Please design the right-hand beam that joins the front and rear frames of a spraying drone and carries tank and battery.

The frames' inner walls stand 352 mm apart. The beam falls 11° towards the front. Its outer side lies against a frame ear at each end, held by three M6 screws 10, 25 and 40 mm inside the wall. Leave 4 mm at each wall for a cable grommet.

Measured level from mid-length to points on the beam's centre line, forward positive:
- battery tray: two M4 screws from below, 32 mm along the slope either side of -124
- tank latch: one M4 screw from below, at +48
- battery catch: two M3 screws on the inner side, on a level line, 10 mm either side of -124

Two 12-gauge power wires and a signal bundle run end to end inside. The worst bending is 118 N of rotor thrust acting 511 mm from mid-length, or 60 N m. Expect chemical mist. We need 20,000 a year.

The beam has to be stiff, hollow and tapped on three sides, with no room for nuts inside. An extruded 6061-T6 section does this, because each wall can have its own thickness at no extra work.

The outside is 20 × 30 mm. The outer wall is 7 mm for the M6 screws, the sole 4.5 mm for M4 and the inner wall 3.4 mm for M3. Each gives more than six pitches of thread. That leaves a hollow 9.6 × 22.1 mm for the cables.

Bending is mild. With the latch hole taken from the sole, the section modulus is about 2,100 mm³, so 60 N m gives 29 MPa against a yield of 276 MPa.

The ends are mitred at 11° so that they stand parallel to the frame walls, 4 mm off. The length along the slope is 344 / cos 11° = 350.4 mm. After sawing, the holes are drilled and tapped and the beam is anodised against the spray.

The model, in build123d:

```python
"""Right beam, drawn untilted: the origin is at mid-length on the centre line, +y runs forward along the slope and +x points outward."""

import math
from collections import namedtuple
from build123d import *

PITCH = {2.5: 0.45, 3: 0.5, 4: 0.7, 5: 0.8, 6: 1, 12: 1.5}
BAY = 176
BEAM_W = 20
BEAM_H = 30
BEAM_R = 3
BEAM_SLOPE = 11
BEAM_WALL, BEAM_FLANK, BEAM_SOLE = 3.4, 7, 4.5  # each wall is as thick as its screws engage
BEAM_GAP = 4
EAR_SCREWS = (10, 25, 40)
PACK_Y = -124
TRAY_SCREW = 32
CATCH_SCREW = 10
TANK_Y = 49
ADD, CUT, KEEP = Mode.ADD, Mode.SUBTRACT, Mode.INTERSECT
UP = (0, 0, 1)
SIDES = (1, -1)


def sin(degrees):
    return math.sin(math.radians(degrees))


def cos(degrees):
    return math.cos(math.radians(degrees))


def tan(degrees):
    return math.tan(math.radians(degrees))


def outline(points, radius=0):
    with BuildSketch() as sketch:
        Polygon(*points, align=None)
        if radius:
            fillet(sketch.vertices(), radius)
    return sketch.sketch


def prism(sketch, start, end, draft=0, mode=ADD, plane=Plane.XY):
    """Extrudes a sketch between two levels of a plane, narrowing by the draft."""
    extrude(plane.offset(start) * sketch, amount=end - start, taper=draft, mode=mode)


Drilled = namedtuple("Drilled", "at along d depth thread flat reamed sink", defaults=(0, False, False, 0))  # thread: tapped depth; flat: flat-bottomed; sink: chamfer at its mouth


def core_size(hole):
    return round(hole.d - PITCH[hole.d], 2) if hole.thread else hole.d


def drill(holes):
    tools = []
    for hole in holes:
        r = core_size(hole) / 2
        mouth = [(hole.d / 2, 0), (hole.d / 2, hole.thread), (r, hole.thread)] if hole.thread else [(r + hole.sink, 0), (r, hole.sink)] if hole.sink else [(r, 0)]
        profile = outline([(0, 0), *mouth, (r, hole.depth), (0, hole.depth + (0 if hole.flat else r / tan(59)))])
        tools.append(Plane(hole.at, z_dir=hole.along) * Solid.revolve(Plane.XZ * profile.face(), 360, Axis.Z))
    add(tools, mode=CUT)


BEAM_HALF = (BAY - BEAM_GAP) / cos(BEAM_SLOPE)


def beam_holes(side):
    pack = PACK_Y / cos(BEAM_SLOPE)
    holes = [Drilled((side * BEAM_W / 2, end * (BAY - y) / cos(BEAM_SLOPE), 0), (-side, 0, 0), 6, BEAM_FLANK + 4, BEAM_FLANK + 2) for end in SIDES for y in EAR_SCREWS]
    holes += [Drilled((0, pack + end * TRAY_SCREW, -BEAM_H / 2), UP, 4, BEAM_SOLE + 4, BEAM_SOLE + 2) for end in SIDES]
    holes.append(Drilled((0, TANK_Y, -BEAM_H / 2), UP, 4, BEAM_SOLE + 4, BEAM_SOLE + 2))
    if side > 0:
        holes += [Drilled((-BEAM_W / 2, pack + end * CATCH_SCREW * cos(BEAM_SLOPE), end * CATCH_SCREW * sin(BEAM_SLOPE)), (1, 0, 0), 3, BEAM_WALL + 3, BEAM_WALL + 1.5) for end in SIDES]
    return holes


def beam_section(side):
    with BuildSketch() as sketch:
        RectangleRounded(BEAM_W, BEAM_H, BEAM_R)
        with Locations((side * (BEAM_WALL - BEAM_FLANK) / 2, (BEAM_SOLE - BEAM_WALL) / 2)):
            RectangleRounded(BEAM_W - BEAM_WALL - BEAM_FLANK, BEAM_H - BEAM_WALL - BEAM_SOLE, BEAM_R, mode=CUT)
    return sketch.sketch


side = 1

mitre = BEAM_H * tan(BEAM_SLOPE)
with BuildPart() as part:
    extrude(Plane.XZ * beam_section(side), amount=BEAM_HALF + mitre, both=True)
    ends = [(-BEAM_HALF + mitre, -BEAM_H), (BEAM_HALF + mitre, -BEAM_H), (BEAM_HALF - mitre, BEAM_H), (-BEAM_HALF - mitre, BEAM_H)]
    prism(outline(ends), -BEAM_W, BEAM_W, mode=KEEP, plane=Plane.YZ)
    drill(beam_holes(side))

result = part.part
```
